Inner frame member of a robot gripper. Datum: mid-length, back face, underside; +x toward the moving jaw, with the back on the left as one looks that way.
- Spans two 80 x 43 mm channels with 6 mm walls, backs 412 mm apart, open toward each other.
- Top: carries a 260 mm square robot flange, centred in x, edge flush with the back.
- Underside: a 15 mm wide rail from x -124 to 96, centreline 20 mm from the back, M4 screws at -104, -44, 16 and 76, in 4.5 mm holes in the rail. It is set parallel to another rail, so it needs sideways play.
- Two end stops: M5 screws at x -148 and 122, 10 and 30 mm from the back.
- A 20 x 4 mm strap meets the inner edge at x 55.
- Hoses pass at x -86 and 90 in 66 x 24 mm grommets, centred 24 mm up.
- Load: 990 N down on the rail, anywhere from x -88 to 62.
- 100 a year.

The load at mid-span makes 990 x 412 / 4 = 102 N m. An 80 x 43 mm channel with 6 mm walls has a section modulus of about 21,600 mm³, so as a beam it sees some 5 MPa. The lower flange sees more, for the rail pulls on it 14 mm out from the web: 990 x 14 = 13,860 N mm. Spread over one 60 mm screw pitch of 6 mm flange, 360 mm³, that is some 39 MPa where the web is whole. At the hose openings only 6 mm of web is left above the flange, which has to bridge 66 mm there. Taken as a plain strip 43 mm wide and 5 mm thick, as under the rail seat, 179 mm³, it sees 990 x 66 / 4 = 16,335 N mm, some 91 MPa. Half of the 13,860 N mm twists it toward each end: 3 x 6,930 / (43 x 5²) = 19 MPa of shear, together some 97 MPa, still far below the 235 MPa at which S235 yields. Depth matches the neighbours, and plain S235 welds well.

The channel is sawn to 399.6 mm and coped. At each end the flanges stop 0.2 mm short of the crossing channel's flanges. The web runs on as a tongue 59.6 mm high and stops 0.2 mm short of the other web, which places the piece lengthwise for welding.

The rail seat is 1 mm deep and 17 mm wide, which leaves 1 mm on each side of the 15 mm rail. The M4 screws in the rail's 4.5 mm holes set the true limit: it can be shifted 0.25 mm each way, so the seat and the threads are machined after welding. It runs 8 mm past each rail end. M4 and M5 threads go right through the lower flange. Both hose openings have 6 mm corners and lie in the web.

CAD program (OpenSCAD, mm):

```openscad
/* Bearer far. Origin at mid-length on the back face, at mid-height: 40 above the brief's datum. Here +x points away from the moving jaw, against the brief's x. */

$fn = 96;
eps = 0.01;

CH_H = 80;
CH_W = 43;
CROSS_WALL = 6;
CH_R = 4;
COPE_GAP = 0.2;
COPE_FLANGE = 10;
TOP = 516;
FRAME_Z = TOP - CH_H / 2;
FRAME_X = 412;
BEARER_LEN = FRAME_X - 2 * (CROSS_WALL + COPE_GAP);
FLANGE = 260;
BEARER_Y = FLANGE / 2;
MOVING_PITCH = 110;
RAIL_LEN = 220;
RAIL_PITCH = 60;
RAIL_END = 20;
RAIL_START = FRAME_X / 2 - RAIL_LEN;
RAIL_HOLES = [for (k = [0:3]) RAIL_END + k * RAIL_PITCH];
FLOATING_SEAT = 17;
SEAT_DEPTH = 1;
SEAT_RUN = 8;
SEAT_R = 7;
BLOCK_X = 125;
SHUT = -103;
OPEN = 47;
TRAIL = 110;
TRAIL_X = BLOCK_X - TRAIL;
TRAIL_START = RAIL_START - TRAIL;
ARM_Y = MOVING_PITCH;
HORN_OUT = 50;
STOP_T = 14;
STOP_PITCH = 20;
PAD_T = 3;
STOP_FACES = [for (stop = [[SHUT, -1], [OPEN, 1]])
    [TRAIL_X + stop[0] + stop[1] * (HORN_OUT + PAD_T), stop[1]]];
MANIFOLD_X = 90;
MANIFOLD_Z = 460;
BOX_X = -75;
BOX_PITCH = 11;
WAY_LEN = 66;
WAY_H = 24;
WAY_R = 6;
LEAD_WAY_X = BOX_X - BOX_PITCH;
WAYS_X = [LEAD_WAY_X, MANIFOLD_X];

TRAIL_SEAT_Y = BEARER_Y - ARM_Y;
BEARER_SEAT = [TRAIL_START - SEAT_RUN, TRAIL_START + RAIL_LEN + SEAT_RUN];
BEARER_HOLES = concat(
    [for (x = RAIL_HOLES) [4, TRAIL_START + x, TRAIL_SEAT_Y]],
    [for (face = STOP_FACES, s = [-1, 1])
        [5, face[0] + face[1] * STOP_T / 2, TRAIL_SEAT_Y + s * STOP_PITCH / 2]]
);


function arc(centre, r, from, to, steps = 24) =
    r > 0
    ? [for (i = [0:steps]) let (a = from + (to - from) * i / steps) centre + r * [cos(a), sin(a)]]
    : [centre];


module rounded_rectangle(length, width, r) {
    offset(r = r) square([length - 2 * r, width - 2 * r], center = true);
}


// Back of the web on x = 0, flanges toward +x.
module channel_section(web, flange, radius = 0, grow = 0) {
    toe = CH_H / 2 - flange;
    half = concat(
        [[-grow, CH_H / 2 + grow], [CH_W + grow, CH_H / 2 + grow]],
        arc([CH_W - radius, toe + radius], radius + grow, 0, -90),
        arc([web + radius, toe - radius], radius - grow, 90, 180)
    );
    polygon(concat(
        [for (p = half) [p[0], -p[1]]],
        [for (i = [len(half) - 1:-1:0]) half[i]]
    ));
}


// Along X, back on y = 0, flanges toward +y. Each end is a tongue of web that enters a channel whose back lies at span / 2.
module cross_channel(length, span) {
    shoulder = span / 2 - CH_W - COPE_GAP;
    difference() {
        // The copes trim the ends to length.
        rotate([90, 0, 90])
            linear_extrude(length + 2 * eps, center = true)
                channel_section(CROSS_WALL, CROSS_WALL);
        for (side = [0, 1]) mirror([side, 0, 0]) {
            translate([shoulder, CROSS_WALL, -CH_H / 2 - eps])
                cube([length / 2 - shoulder + 2 * eps, CH_W - CROSS_WALL + eps, CH_H + 2 * eps]);
            translate([span / 2, 0, 0])
                rotate([90, 0, 180])
                    linear_extrude(2 * CH_W, center = true)
                        channel_section(CROSS_WALL, COPE_FLANGE, CH_R, COPE_GAP);
        }
    }
}


module rail_seat(start, end, y, width) {
    translate([(start + end) / 2, y, -CH_H / 2 - eps])
        linear_extrude(SEAT_DEPTH + eps)
            rounded_rectangle(end - start, width, SEAT_R);
}


// Threads [d, x, y] through a channel's lower flange.
module flange_threads(holes) {
    for (h = holes)
        translate([h[1], h[2], -CH_H / 2 - eps])
            cylinder(d = h[0], h = CH_H / 4 + eps);
}


// The openings for leads and tubes in the web of a far channel, whose x runs against the frame's.
module ways(wall) {
    for (x = WAYS_X)
        translate([-x, wall + eps, MANIFOLD_Z - FRAME_Z])
            rotate([90, 0, 0])
                linear_extrude(wall + 2 * eps)
                    rounded_rectangle(WAY_LEN, WAY_H, WAY_R);
}


module bearer_near() {
    difference() {
        cross_channel(BEARER_LEN, FRAME_X);
        rail_seat(BEARER_SEAT[0], BEARER_SEAT[1], TRAIL_SEAT_Y, FLOATING_SEAT);
        flange_threads(BEARER_HOLES);
    }
}


difference() {
    mirror([1, 0, 0]) bearer_near();
    ways(CROSS_WALL);
}
```
